A robot's track belt is tightened by pushing its rear bearing housings along the frame plates. This part is the fixed abutment for one M5 x 50 jack bolt, locked by a thin nut. Twenty a year.

It sits on a frame plate 6 mm thick. Take as datum the bolt's axis, which lies in the middle of that thickness and runs along an 11.4 mm wide slot in the plate. The slot is open in front of and behind this part. The plate has a 4.5 mm clearance hole 14 mm to each side of the axis, for screws from its far face.

The bolt pushes back with up to 500 N. You have 8 mm of height above the near face, 4 mm beyond the far face and 14 mm along the bolt. It gets wet and gritty.

The thread must hang in the plate's mid-plane while the screws hold on its face, so the part is a T. The bar, 37 x 6 mm, lies on the face. A lug 11 mm wide drops through the slot with 0.4 mm of play and carries the M5 thread 3 mm below the face.

Cut from 10 mm 6061 by laser, the T comes out in one pass. Then the M5 thread's core hole, at 4.2 mm too small for a clean laser cut in this thickness, is drilled through it and the two M4 holes across it, and all three threads tapped. The 10 mm thickness gives the jack bolt two diameters of thread, and the bar gives the M4 screws 6 mm.

The slot is open at both ends, so the screws take the thrust: 250 N each across, and 500 × 3 / 5 / 2 = 150 N each in pull from the offset. Both are small for M4.

The lug reaches 8 mm down, 2 mm past the far face, which leaves 2.5 mm of metal outside the thread. It stays bare, since 6061 stands the wet well enough. But the jack bolt is stainless, and could seize in the bare thread when wet, so it must go in with anti-seize paste.

The part in CadQuery (millimetres):

```python
"""Tension block. The origin lies on the plate's near face, 3 mm above the jack bolt's axis; y points away from the plate, and z runs along the bolt."""

import cadquery as cq

FRAME_T = 6
FLANGE_T = 6
BLOCK_W = 10
BLOCK_L = 37
BLOCK_SCREW = 14
BLOCK_LUG = 11
SIDES = (1, -1)

lug_h = FRAME_T / 2 + 5
lug = (
    cq.Workplane("XY")
    .box(BLOCK_LUG, lug_h, BLOCK_W, centered=(True, False, True))
    .translate((0, -lug_h, 0))
)

block = (
    cq.Workplane("XY")
    .box(BLOCK_L, FLANGE_T, BLOCK_W, centered=(True, False, True))
    .union(lug)
    .faces(">Z")
    .workplane(origin=(0, -FRAME_T / 2, 0))
    .hole(5)
    .faces(">Y")
    .workplane(origin=(0, 0, 0))
    .pushPoints([(s * BLOCK_SCREW, 0) for s in SIDES])
    .hole(4, FLANGE_T)
)

result = block
```
